Design the shaft that turns the rope drum of a small hoist. Lengths run from the outer face of the left bearing.

- Bearings, 20 mm bore and 12 mm wide: 0 to 12 and 100 to 112 mm.
- Drum, 24 mm bore with an 8 mm keyway: 27 to 89 mm. Its set screw presses on the key at 34 mm.
- Lip seal for a 24 mm shaft: 91 to 98 mm.
- Gear wheel, 20 mm bore with a 6 mm keyway: 112 to 133 mm.

A large washer with an 8.4 mm hole closes each end, holding the left bearing and the wheel.

If the hoist stalls, the rope pulls 3 kN at a radius of 32 mm, which the wheel must supply as 96 N m. The wheel sits in grease. 40 a year.

The stall torque decides the material. The weakest section is under the gear wheel, where a key seat 3.5 mm deep leaves 16.5 mm of the 20 mm shaft. There 96 N m gives 16 x 96,000 / (π x 16.5³) = 109 MPa in shear. The screw's hole in the middle raises it to about 112 MPa, and bending from the tooth force comes on top. Mild steel would be near its limit, so I use 42CrMo4.

The shaft is 132 mm long, turned between collet and centre. Its middle is 24 mm across, for the drum and the seal. It steps down to 20.01 mm at both ends, a light press for the bearings, and the two steps are the bearings' shoulders.

The drum's key seat is 36 mm long and 4 mm deep, the wheel's 18 mm long. Both ends are tapped M8, 16 mm deep, for the screws that hold the washers. Chamfers at the ends and steps ease the bearings and drum on.

The shaft's ends stand 0.5 mm inside the outer faces of the left bearing and the wheel. Bearings are made up to 0.12 mm narrow, so with flush ends the washers would seat on the shaft and leave the wheel that much play endwise. With the ends set back, they press on the bearing and the wheel.

The part in build123d (millimetres):

```python
"""Drum shaft, lying along z; the left bearing's outer face is at z = -56."""

from build123d import *

UP = (0, 0, 1)
DOWN = (0, 0, -1)
CUT = Mode.SUBTRACT
LEAD = 0.5  # radial depth of the chamfers at the ends and steps
PITCH = {3: 0.5, 4: 0.7, 5: 0.8, 6: 1, 8: 1.25, 10: 1.5, 12: 1.75, 16: 1.5}
B6004 = (20, 42, 12)
DRUM_JOURNAL = B6004[0] + 0.01
STAND_Z0 = -56
CASE_FLOOR = 56
DRUM_SHAFT_D, SHOULDER_Z = 24, CASE_FLOOR - B6004[2]
SLOW_Z1 = 77
END_GAP = 0.5  # the ends stand back from bearing and wheel, so that the washers press on those and not on the shaft
SHAFT_Z0, SHAFT_Z1 = STAND_Z0 + END_GAP, SLOW_Z1 - END_GAP
DRUM_KEY = (8, 7, 36, 4)
SLOW_KEY = (6, 6, 18, 3.5)
DRUM_KEY_Z = -9
SLOW_KEY_Z = 66.5


def facing(origin, way, x=None):
    """A place whose z points that way."""
    return Plane(origin, x_dir=x, z_dir=way).location


def outline(points):
    """A closed sketch; a third number rounds that corner."""
    with BuildSketch() as sketch:
        Polygon(*[p[:2] for p in points], align=None)
        for x, y, radius in (p for p in points if len(p) == 3):
            fillet(sketch.vertices().sort_by_distance((x, y, 0))[0], radius)
    return sketch.sketch


def slab(sketch, z0, z1, plane=Plane.XY, mode=Mode.ADD):
    extrude(plane.offset(z0) * sketch, z1 - z0, dir=plane.z_dir, mode=mode)


def turned(profile, place=Location(), mode=Mode.ADD):
    """Revolves a profile of (radius, z) about the z of a place."""
    revolve(place * (Plane.XZ * outline(profile)), Axis.Z.located(place), mode=mode)


def drilled(at, along, d, depth, **more):
    return {"at": at, "along": along, "d": d, "depth": depth, **more}


def tapped(at, along, size, depth):
    return drilled(at, along, round(size - PITCH[size] + 0.01, 1), depth + 3 * PITCH[size], tap=size, tap_depth=depth, pitch=PITCH[size])


def drill(holes):
    """Cuts drilled, reamed and tapped holes, with the drill's point."""
    for hole in holes:
        r, depth = hole.get("ream", hole["d"]) / 2, hole["depth"]
        mouth = [(hole["tap"] / 2, 0), (hole["tap"] / 2, hole["tap_depth"]), (r, hole["tap_depth"])] if "tap" in hole else [(r, 0)]
        if "countersink" in hole:
            mouth = [(hole["countersink"] / 2, 0), (r, hole["countersink"] / 2 - r)]
        turned([(0, 0), *mouth, (r, depth), (0, depth + 0.6 * r)], facing(hole["at"], hole["along"]), CUT)


def key_outline(width, length, z):
    with BuildSketch() as sketch:
        with Locations((0, z)):
            SlotOverall(length, width, rotation=90)
    return sketch.sketch


def key_seat(key, d, z):
    slab(key_outline(key[0], key[2], z), d / 2 - key[3], d, Plane.YZ, CUT)


DRUM_SHAFT_PROFILE = [(DRUM_JOURNAL / 2 - LEAD, SHAFT_Z0), (DRUM_JOURNAL / 2, SHAFT_Z0 + LEAD), (DRUM_JOURNAL / 2, STAND_Z0 + B6004[2]), (DRUM_SHAFT_D / 2 - LEAD, STAND_Z0 + B6004[2]),
                      (DRUM_SHAFT_D / 2, STAND_Z0 + B6004[2] + 1), (DRUM_SHAFT_D / 2, SHOULDER_Z - 1), (DRUM_SHAFT_D / 2 - LEAD, SHOULDER_Z), (DRUM_JOURNAL / 2, SHOULDER_Z),
                      (DRUM_JOURNAL / 2, SHAFT_Z1 - LEAD), (DRUM_JOURNAL / 2 - LEAD, SHAFT_Z1)]
DRUM_SHAFT_HOLES = [tapped((0, 0, SHAFT_Z0), UP, 8, 16), tapped((0, 0, SHAFT_Z1), DOWN, 8, 16)]

with BuildPart() as p:
    turned([(0, SHAFT_Z0), *DRUM_SHAFT_PROFILE, (0, SHAFT_Z1)])
    key_seat(DRUM_KEY, DRUM_SHAFT_D, DRUM_KEY_Z)
    key_seat(SLOW_KEY, B6004[0], SLOW_KEY_Z)
    drill(DRUM_SHAFT_HOLES)

result = p.part
```
